A compass in a surveying instrument needs a needle that settles on north and is read against a silvered ring of 108 mm bore. At its middle the needle carries a brass cap, which rests on a sharp point: the cap has a skirt 3.95 mm across that goes through the needle and a 7 mm shoulder that lies on top. A small brass balance weight with a 1.7 mm hole must slide along one arm, to offset the dip of the earth's field. Only that field turns the needle, so weight and friction on the point count against it. Under glass, dry; 40 a year.

The needle has to stay magnetised and be light. Spring steel does both in thin sheet, so I cut it from 0.8 mm and blacken it, which also makes it stand out against the silvered ring.

It is 106 mm long, which leaves 1 mm at each tip inside the ring: close enough to read against, with room to swing. The arms are 1.2 mm wide, more than the sheet's thickness, so they cut cleanly. Their diagonal is 1.44 mm, so the balance weight's 1.7 mm hole slides over them. The last 3 mm of each arm tapers to a point for reading.

In the middle a disc 6.5 mm across surrounds a 4 mm hole for the cap's skirt. That leaves a ring 1.25 mm wide under the cap's shoulder, enough to solder to. The whole needle weighs about 0.9 g (136 mm² × 0.8 mm of steel).

The part in CadQuery (millimetres):

```python
"""Needle."""

import cadquery as cq

NEEDLE_L = 106
NEEDLE_T = 0.8
CAP_D = 4

needle = (
    cq.Workplane("XY")
    .polyline(
        [
            (-NEEDLE_L / 2, 0),
            (-NEEDLE_L / 2 + 3, -0.6),
            (NEEDLE_L / 2 - 3, -0.6),
            (NEEDLE_L / 2, 0),
            (NEEDLE_L / 2 - 3, 0.6),
            (-NEEDLE_L / 2 + 3, 0.6),
        ]
    )
    .close()
    .extrude(-NEEDLE_T)
)
hub = cq.Workplane("XY").circle(3.25).extrude(-NEEDLE_T)

result = (
    needle.union(hub)
    .faces(">Z")
    .workplane(origin=(0, 0, 0))
    .hole(CAP_D)
)
```
